We need the piece that ties a wheel gearmotor to its plastic housing in a mower, 60,000 a year. It carries the drive's reaction, 10 N m at peak, in both directions.

Take the gearmotor's mounting face as datum. On it are a pilot, Ø22 and 2 mm high, and four M4 threads, 8 deep, on a 35 mm circle at 45° to the housing's sides. The gearbox is Ø42.

The housing closes round the piece from above and below. It offers a square pocket 46.4 mm high. At mid-height this is 47 mm wide and reaches from 0.25 mm behind the datum to 3.25 mm in front; each of these faces draws in by 0.22 mm toward top and bottom. A coupling of Ø18 turns on the axis from 4 mm in front of the face. The room is damp and drains.

A flat plate does this job, so it is pierced and blanked from galvanised sheet. The zinc copes with damp.

It is 3 mm thick, which leaves 0.03 to 0.25 mm of play at each face in the tapered pocket and 1 mm to the coupling. The outline is 46.2 mm square with 4 mm corners, 0.2 to 0.4 mm clear at the sides. The square itself takes the torque: if only two opposite edges touch, each presses with 10 / (2 × 0.019) = 260 N.

The 22.2 mm bore centres on the gearbox's pilot. Four 4.5 mm holes pass the M4 screws, each loaded with 10 / (4 × 0.0175) = 143 N. Between bore and screw holes 4.1 mm of metal remains, more than the sheet's thickness, so the holes punch cleanly.

The part in CadQuery (millimetres):

```python
"""Motor plate."""

import cadquery as cq

CLEAR = 4.5
PLATE_T = 3
PLATE_HALF = 23.1
PLATE_BORE = 22.2  # on the gearbox's pilot

result = (
    cq.Workplane("XY")
    .rect(2 * PLATE_HALF, 2 * PLATE_HALF)
    .extrude(PLATE_T)
    .edges("|Z")
    .fillet(4)
    .faces(">Z")
    .workplane(origin=(0, 0, PLATE_T))
    .hole(PLATE_BORE)
    .faces(">Z")
    .workplane(origin=(0, 0, PLATE_T))
    .polarArray(17.5, 45, 360, 4)
    .hole(CLEAR)
)
```
